This gear brings the drive out of a toy robot's closed gearbox. A child pushes a cross axle into it from outside. We need 100,000 a year.

Depths count inward from the outer face of the gearbox wall.

1. The wall is 1.4 mm thick, with a round hole of 7.4 mm, eased by 0.3 mm at its inner edge. Inside, a bearing bore of 3.3 mm begins at 9.4 mm, on the same axis.
2. The driving pinion has 8 teeth, module 0.75 and profile shift +0.35. Its axis is 14.25 mm away and its face runs from 1.9 to 5.3 mm. A wheel of 18.7 mm diameter on the same axis fills 5.3 to 7.1 mm.
3. The housing leaves a radius of 12 mm.
4. The axle measures 4.7 mm over its tips, with arms 1.8 mm wide, and enters by up to 7.8 mm. Nothing may stand out of the wall.
5. Torque is 150 N mm at stall; speed is 74 rpm. The gearbox is greased.
6. The reduction is 3.75.

Eight teeth times 3.75 gives 30, and 0.75 x 38/2 = 14.25 mm confirms it. Over the tips the gear measures 23.4 mm, which leaves 0.3 mm to the housing. The teeth are 3.2 mm wide.

Gear, socket and both journals are one acetal moulding, since acetal runs in the plastic housing without bushes. A 7.2 mm hub turns in the wall's hole and ends 0.2 mm behind its outer face. The same diameter carries on inward, past the neighbouring wheel with 1.3 mm to spare. A 3 mm journal, 3 mm long, ends it. The two bearings lie about 10 mm apart, which holds the gear square.

A flush hub would not stay flush. The teeth lie 0.3 mm behind the wall, so with nothing between them a pull on the axle would draw the hub 0.3 mm out of it, and nothing may stand out. The gear's outer face therefore has a ring round the hub, 10 mm in diameter and 0.2 mm high, which leaves 0.1 mm of play to the wall. With its end set 0.2 mm back, the hub stays 0.1 mm inside the wall's outer face even when the axle is pulled. Between its chamfer and the hole's eased edge, 0.6 mm of the hub bears in the wall, and 0.4 mm when a push on the axle moves the gear 0.2 mm inward.

The cross socket is 7.7 mm deep, to a floor 7.9 mm behind the wall's outer face, so it runs through the toothed part into the inner hub, and the torque spreads along its flanks. The hub cannot spring, so the axle's tips are gripped only over the innermost 2.4 mm; a grip over the full depth would be hard for a child to push home.

CAD program (FreeCAD, mm):

```python
"""Output gear. Its hub ends just behind the gearbox wall's outer face in an axle socket.

z = 0 is the inner face of the teeth, 4.9 mm below the wall's outer face; z points outward"""

import math
import FreeCAD as App
import Part
from FreeCAD import Vector

U = 8  # hole and stud pitch
GAP = 0.1  # each element stays this far inside its cell of the grid
BARREL_D = 7.2
AXLE_D, AXLE_ARM, FLANK_PLAY = 4.7, 1.8, 0.04
SOCKET = 8  # depth of an axle socket
GRIP = 0.1  # interference of the friction fits; pins and axle holes bear on slit ends or on two sides only, so that a hand can join them
GRIP_L = 2.4  # an axle hole in a web, hub or block cannot spring, and grips over this length only
DRAFT = 0.6
LEAD_IN = 0.3
MODULE_X = 3 * U - GAP
LAST_MODULE, LAST_SHIFT, LAST_BACKLASH = 0.75, 0.35, 0.1  # the last stage bears a stalled track
OUTPUT_TEETH = 30
WHEEL_W = 1.4
THIRD_W = 1.8
OUTPUT_W = 3.2
FIRST_STAGE_X, STAGE_GAP = 13.2, 0.4
JOURNAL_D = 3
RING_D, RING_H, HUB_SET = 10, 0.2, 0.2  # the ring meets the wall when the axle is pulled; the hub ends this far behind the wall's outer face, so it never stands out
STAGE_X = [FIRST_STAGE_X + k * (WHEEL_W + STAGE_GAP) for k in range(3)]  # inner faces of the first, second and third gear
OUTPUT_X = STAGE_X[2] + THIRD_W + STAGE_GAP
Z = Vector(0, 0, 1)


def polar(r, degrees):
    return Vector(r * math.cos(math.radians(degrees)), r * math.sin(math.radians(degrees)), 0)


def arm(d, start, end, angle=0):
    """One arm of an axle hole, with round tips on diameter d."""
    y = (AXLE_ARM + FLANK_PLAY) / 2
    x = math.sqrt((d / 2) ** 2 - y ** 2)
    edges = [
        Part.makeLine(Vector(-x, -y, start), Vector(x, -y, start)),
        Part.Arc(Vector(x, -y, start), Vector(d / 2, 0, start), Vector(x, y, start)).toShape(),
        Part.makeLine(Vector(x, y, start), Vector(-x, y, start)),
        Part.Arc(Vector(-x, y, start), Vector(-d / 2, 0, start), Vector(-x, -y, start)).toShape(),
    ]
    solid = Part.Face(Part.Wire(edges)).extrude(Z * (end - start))
    solid.rotate(Vector(0, 0, 0), Z, angle)
    return solid


def stiff_cross(start, end):
    """Room of an axle hole whose walls cannot spring: its flanks guide all along and carry the torque, and two of its tips grip for a short way from `start`."""
    clear = AXLE_D + GAP
    across = arm(clear, start, end, 90)
    return across.multiFuse([arm(AXLE_D - GRIP, start, start + GRIP_L), arm(clear, start + GRIP_L, end)])


def flank(module, teeth, shift, backlash, addendum, dedendum):
    """Root, and three points of the involute, each as radius and angle from the tooth's middle."""
    pressure, pitch = math.radians(20), module * teeth / 2
    base, root, tip = pitch * math.cos(pressure), pitch - module * (dedendum - shift), pitch + module * (addendum + shift)
    half = (math.pi * module / 2 + 2 * shift * module * math.tan(pressure) - backlash) / (2 * pitch) + math.tan(pressure) - pressure
    low = max(base, root + 0.2 * module)
    points = []
    for r in (low, (low + tip) / 2, tip):
        a = math.acos(base / r)
        points.append((r, math.degrees(half - math.tan(a) + a)))
    return [(root, points[0][1])] + points


def toothed(points, teeth):
    edges = []
    for k in range(teeth):
        at = 360 * k / teeth
        rise = [polar(r, at - a) for r, a in points]
        fall = [polar(r, at + a) for r, a in points]
        edges += [
            Part.makeLine(rise[0], rise[1]),
            Part.Arc(rise[1], rise[2], rise[3]).toShape(),
            Part.makeLine(rise[3], fall[3]),
            Part.Arc(fall[3], fall[2], fall[1]).toShape(),
            Part.makeLine(fall[1], fall[0]),
            Part.makeLine(fall[0], polar(points[0][0], at + 360 / teeth - points[0][1])),
        ]
    return Part.Face(Part.Wire(edges))


outer, inner = MODULE_X - HUB_SET - OUTPUT_X, FIRST_STAGE_X + 1.5 - OUTPUT_X
floor = MODULE_X - OUTPUT_X - SOCKET + GAP
barrel_r = BARREL_D / 2

points = flank(LAST_MODULE, OUTPUT_TEETH, -LAST_SHIFT, LAST_BACKLASH, addendum=0.95, dedendum=1.25)
teeth = toothed(points, OUTPUT_TEETH).extrude(Z * OUTPUT_W)
ring = Part.makeCylinder(RING_D / 2, OUTPUT_W + RING_H)
barrel = Part.makeCylinder(barrel_r, outer - LEAD_IN)
lead_in = Part.makeCone(barrel_r, barrel_r - LEAD_IN, LEAD_IN, Vector(0, 0, outer - LEAD_IN))
hub = Part.makeCone(barrel_r, barrel_r + inner * math.tan(math.radians(DRAFT)), -inner, Vector(0, 0, 0), -Z)
journal = Part.makeCylinder(JOURNAL_D / 2, 3, Vector(0, 0, inner - 3))

gear = teeth.multiFuse([ring, barrel, lead_in, hub, journal]).removeSplitter()
gear = gear.cut(stiff_cross(floor, outer)).removeSplitter()

result = gear
Part.show(result)
```
